A vacuum gripper hangs from a turning bar, and an air hose is wound flat round the link between them. That link is your part.

Datum: the turning axis, at the top of the gripper's manifold. The bar's underside is 42 mm above it. It is a T-slot profile, 90 mm wide and 180 mm long, with slots for M8 nuts running lengthwise 22.5 mm either side of the axis. The manifold has four holes for M6 x 20 screws from below, on a 32 mm circle at 45 degrees to the bar, with 8 mm of metal under their heads.

The hose's tray and clip surround the axis with a 52 mm bore and reach 30 mm up, screw heads included; from a radius of 48 mm outward the clip reaches 34 mm.

The link carries 0.85 kN in the hardest stop and turns the gripper with up to 22 N m. We build 20 a year.

The space is narrow below and free above, which suits a stem with a flange on top. It is turned in one piece from 6061-T6 bar.

The stem is 50 mm thick and has 1 mm of play all round in the tray's bore. Four M6 threads, 16 mm deep, take the 12 mm of screw that comes through the manifold. At 22 N m each screw sees 22 / (4 x 0.016) = 344 N sideways.

The flange is 96 mm wide and 6 mm thick. Its four 9 mm holes lie over the bar's slots, 31.5 mm before and behind the axis. That is 38.7 mm out, so a 14 mm screw head clears the stem by 6.7 mm. The heads hang 4.4 mm under the flange and still stay above the hose clip's screws.

The part in CadQuery (millimetres):

```python
"""Neck."""

import math
import cadquery as cq

GRID = 45
HALF = GRID / 2
CLEAR = {4: 4.5, 5: 5.5, 6: 6.6, 8: 9}  # clearance holes
GRIP = 6  # plates, gussets, panels and lugs under an M8 x 16
NECK_D, NECK_H, NECK_FLANGE, NECK_PCD = 50, 42, 96, 32
NECK_BOLTS = [(x, y) for x in (-HALF, HALF) for y in (-31.5, 31.5)]

neck = (
    cq.Workplane("XY")
    .circle(NECK_D / 2)
    .extrude(NECK_H)
    .union(cq.Workplane("XY", origin=(0, 0, NECK_H - GRIP)).circle(NECK_FLANGE / 2).extrude(GRIP))
)
neck = neck.cut(
    cq.Workplane("XY", origin=(0, 0, NECK_H - GRIP))
    .pushPoints(NECK_BOLTS)
    .circle(CLEAR[8] / 2)
    .extrude(GRIP)
)
neck = neck.cut(
    cq.Workplane("XY")
    .polarArray(NECK_PCD / 2, 45, 360, 4)
    .circle(6 / 2)
    .extrude(16)
)

result = neck
```
